- Holds the laser diode of an engraver in its heat sink, and guides the lens barrel below it.
- Datum: the sink's lower face, up positive, all on one axis.
- Sink: bore reamed to 12.00 mm, 14 mm deep, filled with thermal paste. An M3 set screw presses from the side at +7.
- Diode: 9.00 mm flange, 1.5 mm thick, underside at +8.5. A 6.6 mm can points 3.5 mm down; the pins point up and must stay open for soldering.
- Lens barrel: M9 x 0.5 male thread, its top at +3. It moves 1 mm up and 2 mm down.
- Spring: 8.1 mm outside, 10 mm free, 2.5 mm when solid, standing on the barrel's top and pressed at every setting.
- Carries about 5 W of heat to the sink.
- 3,000 a year.

Heat and a fine thread decide the material. Brass conducts well, turns cleanly to M9 x 0.5 and needs no coating.

The diode presses into an 8.95 mm seat, 1.5 mm deep, from the top, so its pins stay free. The press can widen the sleeve by up to 0.05 mm. I therefore turn the outside to 11.93 mm, and it still slides into the 12 mm bore. The paste fills the gap that is left, 0.07 mm at most with the set screw pressing from one side.

A 14 mm collar, 1 mm thick, stops against the sink's lower face and sets the height. The body is 11 mm long overall, which brings its top flush with the diode's flange.

From below, the thread runs 7 mm deep and its core bore 8.6 mm. The bore's floor holds the spring at 4.6 mm, and at 3.6 to 6.6 mm over the focus range, always between solid and free. A 6.8 mm opening lets the can through. The outside and the diode's seat are cut in one chucking, so they share an axis.

The model, in CadQuery:

```python
"""Diode sleeve. The diode is pressed into its top, with the pins in the open; the collar stops it against the sink.
z = 0 is the collar's lower face, 1 mm below the sink's lower face, so each height here is 1 mm more than in the brief."""

import cadquery as cq

SLEEVE_D, SLEEVE_L, COLLAR_D, COLLAR_L, SLEEVE_TAP, SLEEVE_FLOOR = 11.93, 11, 14, 1, 7, 8.6  # slides into the sink once the diode has widened it
DIODE_FLANGE = 1.5
SEAT_D = 8.95
SEAT_LEAD = 0.2
APERTURE = 6.8
LENS_M = 9
LENS_PITCH = 0.5

collar = cq.Workplane("XY").circle(COLLAR_D / 2).extrude(COLLAR_L)

sleeve = (
    cq.Workplane("XY")
    .circle(SLEEVE_D / 2)
    .extrude(SLEEVE_L)
    .faces(">Z")
    .workplane()
    .cboreHole(APERTURE, SEAT_D, DIODE_FLANGE)
    .faces(">Z")
    .edges()
    .chamfer(SEAT_LEAD)
    .union(collar)
    .faces("<Z")
    .workplane()
    .hole(LENS_M, SLEEVE_TAP)  # M9 x 0.5 lens thread
    .faces("<Z")
    .workplane()
    .hole(LENS_M - LENS_PITCH, SLEEVE_FLOOR)
)

result = sleeve
```
